- Carries the idler wheel of a toothed belt on the bed of a slide; it stands out from the bed on one side only.
- Datum: the bed's upper face. The bed is 6 mm thick, with a 5.1 mm hole.
- The wheel runs on two 695 bearings (5 x 13 x 4 mm). Their inner rings lie 3 to 7 mm and 14.5 to 18.5 mm above the datum, with a spacer between them.
- The wheel's 13 mm bore begins 0.5 mm above the bed and turns round whatever is inside it.
- The belt loads the wheel with up to 420 N at stall, 9.5 mm above the bed.
- A cover lies 22.5 mm above the bed. Under the bed there is a clear hole 14 mm wide.
- 800 needed a year; the wheel must come off for service.

Bending decides the material. At the bearing shoulder the lever is 9.5 - 3 = 6.5 mm, so 420 N on a 5 mm shank gives about 220 MPa. That is too near the yield of common aluminium, while C45 carries it.

I turn the axle from 10 mm hexagon bar. A 2.5 mm length of the hexagon is left as a collar on the bed, so a spanner can hold it and no flats need milling. Its corners measure 11.5 mm, so the wheel's bore turns free round them. A 7 mm step, 0.5 mm high, touches only the inner ring.

Below, an M5 thread takes a lock nut. At about 3 kN of clamping, the collar resists 15 N m of tilt, against 4 N m from the belt. Above the bearings a 4 mm groove takes an E-clip, and the end stops at 21 mm, under the cover. The steel is blackened against rust.

The part in CadQuery (millimetres):

```python
"""Idler axle."""

import math
import cadquery as cq

AXLE_AF = 10
start = -13.5
chamfer = 0.3

result = (
    cq.Workplane("XY", origin=(0, 0, start))
    .circle(5 / 2).extrude(9.5 + 4)
    .faces(">Z").workplane().polygon(6, AXLE_AF / math.cos(math.pi / 6)).extrude(2.5)
    .faces(">Z").workplane().circle(7 / 2).extrude(0.5)
    .faces(">Z").workplane().circle(4.99 / 2).extrude(15.6)
    .faces(">Z").workplane().circle(4 / 2).extrude(0.75)
    .faces(">Z").workplane().circle(4.99 / 2).extrude(1.65)
    .faces("<Z or >Z").edges().chamfer(chamfer)
)
```
